- Needed: 120,000 a year of the ring that holds a miniature motor's magnets and closes their magnetic circuit.
- Datum: top edge, on the axis, z up.
- An aluminium bell top presses in from above, with a spigot 9.54 mm across and 0.9 long. Its shoulder rests on the top edge. Twelve notches in the spigot's end, 0.35 deep, take the magnets' upper ends and space them.
- Twelve magnets of alternating polarity are glued inside. Outer diameter 9.46 mm, each 21 degrees wide, z -0.55 to -2.65. Take a mean of 0.8 T through them.
- Fixed parts: a circuit board at z -4.5, and a lead sleeve at z -3.5 from 5.6 mm radius outward.
- Speed: 37,000 rpm in flight, up to 109,000 without a propeller.
- Damp indoor air.

The ring has to carry flux, which rules out aluminium. Free-cutting low-carbon steel does it and machines quickly. Bore and outside are turned from tube in one chucking, so the wall is even and the rotor starts near balance. Nickel plating keeps damp off.

The bore is 9.5 mm: 0.04 tight on the spigot, with 0.02 mm of glue behind each magnet.

The wall is 0.45 mm. A magnet is about 1.63 mm wide at its middle, and half its flux turns each way: 0.8 T x 0.81/0.45 = 1.4 T, short of saturation. A thicker wall would only add spinning mass.

At 109,000 rpm the ring's own pull and the magnets' come to about 54 N across a section of 0.45 x 3.3 mm, or 36 MPa, on top of the press fit's stress. The height of 3.3 mm covers the magnets with 0.65 mm to spare below, and stays clear of the sleeve and the board.

The model, in build123d:

```python
"""Rotor can. Steel flux ring that carries the magnets. z = 0 is its lower edge; the brief's datum, the top edge, is at z = 3.3."""

from build123d import *

CAN_D = 10.4
CAN_BORE = 9.5
CAN_H = 3.3
UP = (Align.CENTER, Align.CENTER, Align.MIN)

with BuildPart() as can:
    Cylinder(CAN_D / 2, CAN_H, align=UP)
    Cylinder(CAN_BORE / 2, CAN_H, align=UP, mode=Mode.SUBTRACT)

result = can.part
```
